A screwdriver's hollow output shaft runs in a thrust bearing. This piece sets the bearing's end play to 0.03 mm and takes the blow when the sliding spindle reaches its stop.

Measure forward from the front face of the bearing's shaft washer (8 mm bore, 15.8 outside). The shaft has an M8 x 0.5 thread that ends 0.7 mm ahead of the washer; an 8 mm ground seat begins 0.2 mm ahead of it. The shaft itself ends at 3.2 mm. The spindle's flat shoulder, 12 mm across, must stop at 3.5 mm and must never hit the shaft. A coil spring with a 13 mm inside diameter surrounds the place and moves along it.

The operator pushes with up to 60 N, with knocks on top. Everything here turns at 1,000 rpm. The piece is set from the front, with the spindle out. 1,000 a year.

The spindle must stop on this piece and not on the shaft, so the nut is 3.5 mm long and stands 0.3 mm ahead of the shaft's end. A push or a knock then goes straight through the nut into the bearing washer, without loading the thread.

It takes repeated blows on a small face, so I turn it from heat-treated 42CrMo4. The outside is 12.6 mm, which leaves 0.2 mm inside the spring.

The thread is 2.5 mm long, five pitches. The last 1 mm is opened to 8.3 mm, so that the nut passes over the start of the ground seat and can reach the washer.

There is no room for spanner flats inside the spring. A slot across the front, 2 mm wide and 1 mm deep, takes a tube spanner. The fine pitch helps to set the 0.03 mm of play: a full turn moves the nut 0.5 mm. With play left in the bearing the nut is never drawn up tight, and knocks and starts could turn it. So threadlocking compound goes on the thread, kept clear of the bearing, and cures before the screwdriver runs.

The part in FreeCAD (millimetres):

```python
"""Thrust nut. z = 0 is its front face, where the spindle stops; the rear face, at z = 3.5, bears on the bearing washer."""

import FreeCAD as App
import Part
from FreeCAD import Vector

LEAD = 0.3  # the relief is this much wider than the thread; the nut's own chamfers are 0.2
NUT_D = 12.6
NUT_L = 3.5
NUT_THREAD = 8
NUT_RELIEF_L = 1
NUT_SLOT_W = 2
NUT_SLOT_DEPTH = 1


def rod(d, length, lead=LEAD):
    """Profile of a plain round with both ends chamfered."""
    return [(d - 2 * lead, 0), (d, lead), (d, length - lead), (d - 2 * lead, length)]


def half_section(outside, inside):
    """Half section of a round piece about z, from its outside and inside profiles."""
    points = [Vector(d / 2, 0, z) for d, z in outside + inside[::-1]]
    return Part.Face(Part.makePolygon(points + points[:1]))


NUT_RELIEF_D = NUT_THREAD + LEAD
THRUST_NUT = rod(NUT_D, NUT_L, 0.2), [
    (NUT_THREAD, 0), (NUT_THREAD, NUT_L - NUT_RELIEF_L), (NUT_RELIEF_D, NUT_L - NUT_RELIEF_L), (NUT_RELIEF_D, NUT_L)]

nut = half_section(*THRUST_NUT).revolve(Vector(0, 0, 0), Vector(0, 0, 1), 360)
slot = Part.makeBox(2 * NUT_D, NUT_SLOT_W, NUT_SLOT_DEPTH, Vector(-NUT_D, -NUT_SLOT_W / 2, 0))  # for a tube spanner
nut = nut.cut(slot)

result = nut
Part.show(result)
```
